- Closes a robot's pedestal and carries the shoulder drive. Datum: shoulder axis, z = 0 on the pedestal's top.
- Pedestal: x -107 to 133, y ±87, bevelled from (-101, ±49) to (-64, ±87). M8 threads at (-92, ±38), (-41, ±78), (39, ±78), (121, ±78); 5 mm dowels, 7 mm proud, at (-21, -82.5) and (60, 82.5).
- Reducer above, seated at z = 18: 110 mm pilot, sixteen M5 on a 100 mm circle from 11.25°.
- Motor adapter below: 134 mm face, 82 mm spigot 8 mm high, four M6 on a 120 mm circle from 22.5°.
- The arm's link sweeps past at z = 22. A stop dog under it strikes either side near x = 95 with 4.2 kN.
- Loads: 395 N m twist, 580 N m tilt.
- Must also take two M10 eye bolts for the hoist, an M4 earth screw and a zero mark.
- 1,500 a year.

Two drive parts must share one axis here, so the reducer's pilot and the adapter's bore are cut in one set-up, in a plate milled from 6061.

The thickness follows from the reducer's screws. They enter from below, and the adapter's face covers them, so their heads are sunk 5.5 mm. With 12.5 mm of grip and a 2 mm pilot recess that makes 20 mm, and the link still clears the top by 2 mm.

Six of the M8 screws stand only 9 mm from the edge. A 14 mm counterbore there would leave a 2 mm sliver, so these seats are notches open to the side. The front two have room for closed counterbores.

Each side has a shallow flat, 0.5 mm deep, from about x = 71 to 97. The eye bolt threads go right through at (114, ±56), outside the reducer. The link passes over them with only 2 mm to spare and would strike the eye bolts, so these must be taken out after hoisting, before the arm is turned or powered. Each eye bolt gets a tag that says so, and the hoisting instructions repeat it. One dowel hole is a slot. The seats, the underside and the earth point stay free of anodising, so that current can pass.

The part in build123d (millimetres):

```python
"""Top flange."""

import math
from build123d import *

def tan(degrees):
    return math.tan(math.radians(degrees))


def polar(radius, degrees, x=0):
    return x + radius * math.cos(math.radians(degrees)), radius * math.sin(math.radians(degrees))


def bolt_circle(diameter, count, start=0, x=0):
    return [polar(diameter / 2, start + 360 * k / count, x) for k in range(count)]


METRIC = {3: (0.5, 2.5, 3.4, 5.5, 2.5), 4: (0.7, 3.3, 4.5, 7, 3), 5: (0.8, 4.2, 5.5, 8.5, 4), 6: (1, 5, 6.6, 10, 5), 8: (1.25, 6.8, 9, 13, 6),
          10: (1.5, 8.5, 11, 16, 8), 12: (1.75, 10.2, 13.5, 18, 10)}
LEAD_IN = 0.5  # chamfer on pilots and their bores
EDGE_BREAK = 0.3
THREAD = {4: 10, 5: 12}  # depth of blind threads in aluminium
PEDESTAL_FRONT, PEDESTAL_REAR, PEDESTAL_HALF = -107, 133, 87
BEVEL_FRONT, BEVEL_SIDE = (-101, 49), -64
RIM_SCREWS = [(x, side * 78) for x in (-41, 39, 121) for side in (-1, 1)]
NOSE_SCREWS = [(-92, -38), (-92, 38)]
FLANGE_DOWELS = [(-21, -82.5), (60, 82.5)]
DOWEL = 5
DOWEL_DEPTH = 9
FLANGE_THICK, FLANGE_NOTCH, FLANGE_SINK, ADAPTER_THREAD = 20, 14, 9, 13
NOTCH_CORNER = 1
NOTCH_BREAK, NOTCH_BREAK_OUT = 12, 1.5  # length of the chamfer on a notch's floor, and how far outside the edge its ends are centred
STOP_FLAT = (72, 96, 0.5)  # from, to, depth: where the J1 dog lands
LIFTING_EYES, LIFTING_THREAD = [(114, -56), (114, 56)], 10  # for two DIN 580 eye bolts, taken out before the arm turns; the third leg of the sling goes round the folded arm
ZERO_MARK = (4, 1.5)
FLANGE_MARK_END = -76
J1_UNIT = dict(pilot=110, outside=142, height=48, teeth=81, inner_circle=100, outer_circle=132, screw=5, ratio=80, bore=82, adapter=134, adapter_circle=120, plate=18, opening=150, flats=106)
INNER_SCREWS = 16
RECESS = 2
ADAPTER_SCREW_ANGLE = 22.5
FLANGE_EARTH = (96, 40)


def half_section(*points):
    """A profile of (radius, z), to be revolved about z."""
    return Face(Wire.make_polygon([(r, 0, z) for r, z in points]))


def level(z, down=False):
    """A plane at that height, on which holes go down; or up, if it looks down."""
    return Plane((0, 0, z), x_dir=(1, 0, 0), z_dir=(0, 0, -1 if down else 1))


def places(plane, spots):
    """Locations on a plane. The spots keep their signs when the plane is turned over."""
    return [plane.location * Pos(u * sum(plane.x_dir), v * sum(plane.y_dir)) for u, v in spots]


def sink(plane, spots, *profile):
    """Holes of that profile (radius, depth) into the face on the plane."""
    cutter = Solid.revolve(half_section((0, 0), *[(r, -depth) for r, depth in profile], *([(0, -profile[-1][1])] if profile[-1][0] else [])), 360, Axis.Z)
    add([place * cutter for place in places(plane, spots)], mode=Mode.SUBTRACT)


def drill_depth(size, thread):
    return thread + 3 * METRIC[size][0]


def tapped(plane, spots, size, thread):
    """Blind threads, drilled three pitches deeper."""
    core, depth = METRIC[size][1] / 2, drill_depth(size, thread)
    sink(plane, spots, (size / 2, 0), (size / 2, thread), (core, thread), (core, depth), (0, depth + core * tan(20)))


def drilled(plane, spots, diameter, depth):
    sink(plane, spots, (diameter / 2, 0), (diameter / 2, depth))


def dowel_holes(plane, spots, depth):
    sink(plane, spots, (DOWEL / 2 + 0.3, 0), (DOWEL / 2, 0.3), (DOWEL / 2, depth), (DOWEL / 2 - 0.1, depth), (DOWEL / 2 - 0.1, depth + 1), (0, depth + 1.9))


def dowel_slot(spots):
    """At the second dowel, along the line from the first."""
    (x0, y0), (x1, y1) = spots
    with BuildSketch(mode=Mode.PRIVATE) as slot:
        with Locations((x1, y1)):
            SlotCenterToCenter(1.5, DOWEL + 0.02, rotation=math.degrees(math.atan2(y1 - y0, x1 - x0)))
    return slot.sketch


def zero_mark(z, x, inner, outer):
    """A slot in a top face that runs out on the -y side."""
    with BuildSketch(level(z), mode=Mode.PRIVATE) as slot:
        with Locations((x, (inner + outer) / 2)):
            SlotCenterToCenter(inner - outer, ZERO_MARK[0], rotation=90)
    extrude(slot.sketch, -ZERO_MARK[1], mode=Mode.SUBTRACT)


def counterbored(plane, spots, size, head_depth, depth):
    clear, head = METRIC[size][2] / 2, METRIC[size][3] / 2 + 0.5
    sink(plane, spots, (head, 0), (head, head_depth), (clear, head_depth), (clear, depth))


def seat(plane, diameter, depth, x=0):
    """A pilot bore with its lead-in."""
    sink(plane, [(x, 0)], (diameter / 2 + LEAD_IN, 0), (diameter / 2, LEAD_IN), (diameter / 2, depth))


def face_on(part, plane):
    """The largest face that lies in that plane."""
    return part.faces().filter_by(lambda face: all(abs(plane.to_local_coords(edge @ 0.5).Z) < 0.01 for edge in face.edges())).sort_by(SortBy.AREA)[-1]


def pedestal_outline(inset=0):
    """Crowned front, two bevels, straight sides and back."""
    x, y, slant = BEVEL_FRONT[0] + inset, BEVEL_FRONT[1] - inset * tan(22.5), BEVEL_SIDE + inset * tan(22.5)
    side, rear = PEDESTAL_HALF - inset, PEDESTAL_REAR - inset
    with BuildSketch() as outline:
        with BuildLine():
            ThreePointArc((x, y), (PEDESTAL_FRONT + inset, 0), (x, -y))
            Polyline((x, -y), (slant, -side), (rear, -side), (rear, side), (slant, side), (x, y))
        make_face()
        fillet(outline.vertices(), 3)
    return outline.sketch


def inner_screws(unit):
    return bolt_circle(unit["inner_circle"], INNER_SCREWS, 180 / INNER_SCREWS)


def adapter_screws(unit, hand=1):
    """Between the motor's corners and its plugs."""
    return bolt_circle(unit["adapter_circle"], 4, ADAPTER_SCREW_ANGLE * hand)


top, under = level(FLANGE_THICK), level(0, down=True)
with BuildPart() as flange:
    extrude(pedestal_outline(), FLANGE_THICK, dir=(0, 0, 1))
    with BuildSketch(top):
        with Locations(*[(x, math.copysign(abs(y) + 10, y)) for x, y in RIM_SCREWS]):
            SlotCenterToCenter(20, FLANGE_NOTCH, rotation=90)
    extrude(amount=-FLANGE_SINK, mode=Mode.SUBTRACT)
    fillet([edge for edge in flange.edges(Select.LAST).filter_by(Axis.Z) if abs(edge.center().Y) > PEDESTAL_HALF - 0.01], NOTCH_CORNER)
    drilled(top, RIM_SCREWS, METRIC[8][2], FLANGE_THICK)
    counterbored(top, NOSE_SCREWS, 8, FLANGE_SINK, FLANGE_THICK)
    with BuildSketch(top):
        with Locations(*[(sum(STOP_FLAT[:2]) / 2, side * (PEDESTAL_HALF + 7 - STOP_FLAT[2])) for side in (-1, 1)]):
            SlotCenterToCenter(STOP_FLAT[1] - STOP_FLAT[0] - 4, 14)
    extrude(amount=-FLANGE_THICK, mode=Mode.SUBTRACT)
    zero_mark(FLANGE_THICK, 0, FLANGE_MARK_END, -PEDESTAL_HALF)
    chamfer([*face_on(flange.part, top).edges(), *face_on(flange.part, under).outer_wire().edges()], EDGE_BREAK)
    with BuildSketch(level(FLANGE_THICK - FLANGE_SINK)):
        with Locations(*[(x, math.copysign(PEDESTAL_HALF + NOTCH_BREAK_OUT, y)) for x, y in RIM_SCREWS]):
            SlotCenterToCenter(NOTCH_BREAK, 2 * (NOTCH_BREAK_OUT + EDGE_BREAK))
    extrude(amount=-2 * EDGE_BREAK, taper=45, mode=Mode.SUBTRACT)
    drilled(top, LIFTING_EYES, LIFTING_THREAD, FLANGE_THICK)
    seat(top, J1_UNIT["pilot"], RECESS)
    seat(under, J1_UNIT["bore"], FLANGE_THICK)
    counterbored(under, inner_screws(J1_UNIT), J1_UNIT["screw"], J1_UNIT["screw"] + 0.5, FLANGE_THICK)
    tapped(under, adapter_screws(J1_UNIT), 6, ADAPTER_THREAD)
    tapped(under, [FLANGE_EARTH], 4, THREAD[4])
    dowel_holes(under, FLANGE_DOWELS[:1], DOWEL_DEPTH - 1)
    extrude(dowel_slot(FLANGE_DOWELS), DOWEL_DEPTH - 1, mode=Mode.SUBTRACT)

result = flange.part
```
